- Job: the flat underside of the right half of a small aircraft's wing. 200 a year.
- Datum: x outwards from the wing's middle, y aft, z up from the underside.
- The left half butts against it at x = 0. Cross-weave filament tape 38 mm wide, stuck along this joint underneath, carries the pull across.
- The leading edge runs from y = -0.5 at x = 0 to y = 5 at x = 380. The upper skin's front edge rests at z = 5. Paper 0.15 mm thick is glued on afterwards, from y = 32 underneath, round the leading edge and up over the upper skin.
- The elevon's hinge line runs from y = 153.5 at x = 0 to y = 103.5 at x = 380.
- Beyond x = 330 the upper skin alone forms a rounded tip.
- Two upright webs, 5 mm thick, stand at z = 5 with tabs 24 mm long and 5 mm deep. Tab centres are (70, 44) and (260, 44), and (70, 81.2) and (259.6, 68.3). The second pair runs 3.9° forward going outwards.
- Load: 20 N upwards at (160, 44). The body holds the wing at x = 41, where the upper surface is at z = 23.5.
- It lands on damp grass.

The skin must locate both webs and take the tension of wing bending. At the body that is 20 N x 0.119 m = 2.4 N m. With the skins' middles 18.5 mm apart, the pull is 130 N. The board's two papers, 0.15 mm each, carry nearly all of it. Over 146 x 0.3 mm this is 3.0 MPa, and dry kraft bears about 30 MPa, so flat 5 mm foam board between kraft papers serves while it is dry.

Soaked, plain kraft keeps a tenth of its strength or less, 3 MPa at most, which would leave nothing in hand after a landing on damp grass. The board is therefore bought with wet-strength kraft papers, which keep at least a fifth when soaked: 6 MPa, twice what they carry. The resin that does this is in the paper, with no wax on its face, so that glue and tape still hold.

The laser cuts the outline and four slots, 24.2 x 5.2 mm, which leave 0.1 mm round each tab. The slots go right through, so the tabs finish flush underneath and set the webs without a jig.

A router then rounds the lower front edge to 4 mm, leaving 1 mm upright below the upper skin. The outer end stops at x = 330, where the rounded tip begins. The rear edge stops 2 mm ahead of the hinge line, so no part of it lies under the elevon.

The part in CadQuery (millimetres):

```python
"""Right lower skin. Here x runs to the left, so the part lies at negative x, and its underside is at z = 12."""

import cadquery as cq

BOARD = 5  # foam core between two wet-strength kraft papers, unwaxed
GLUE = 0.1  # glue line, and play of a tab in its slot
HALF_SPAN = 380
WING_Z = 12  # flat underside
LEADING_EDGE = (-0.5, 5)
CREASES = ((24, 17), (44.5, 37), (89, 63))
HINGE = (153.5, 103.5)
CHIN_R = 4  # underside of the leading edge
LOWER_SKIN_X = 330  # beyond it the upper skin alone forms the tip
LOWER_SKIN_SHORT = 2  # ahead of the hinge
FRONT_SPAR_Y = 44  # two webs, which make a box with the skins
REAR_SPAR_AHEAD = 3  # of the last crease
SPAR_TABS = (70, 260)  # in slots of the lower skin
TAB_L = 24
WING_FLOOR = WING_Z + BOARD


def swept(line, x):
    """The y of a spanwise line at station x."""
    return line[0] + (line[1] - line[0]) * x / HALF_SPAN


REAR_SPAR_PLANE = cq.Plane(
    origin=(0.2, CREASES[2][0] - REAR_SPAR_AHEAD, WING_FLOOR),
    xDir=(HALF_SPAN, CREASES[2][1] - CREASES[2][0], 0),
    normal=(0, 0, 1),
)
FRONT_SPAR_PLANE = cq.Plane(origin=(0, FRONT_SPAR_Y, WING_FLOOR), xDir=(1, 0, 0), normal=(0, 0, 1))


def lower_skin_end(x):
    return swept(HINGE, x) - LOWER_SKIN_SHORT


def make_left_lower_skin():
    skin = (
        cq.Workplane("XY", origin=(0, 0, WING_Z))
        .polyline([
            (0, LEADING_EDGE[0]),
            (LOWER_SKIN_X, swept(LEADING_EDGE, LOWER_SKIN_X)),
            (LOWER_SKIN_X, lower_skin_end(LOWER_SKIN_X)),
            (0, lower_skin_end(0)),
        ])
        .close()
        .extrude(BOARD)
    )
    for spar in (FRONT_SPAR_PLANE, REAR_SPAR_PLANE):
        slots = (
            cq.Workplane(spar)
            .pushPoints([(u, 0) for u in SPAR_TABS])
            .rect(TAB_L + 2 * GLUE, BOARD + 2 * GLUE)
            .extrude(-BOARD)
        )
        skin = skin.cut(slots)
    return skin.faces("<Z").edges("<Y").fillet(CHIN_R)


result = make_left_lower_skin().mirror("YZ")
```
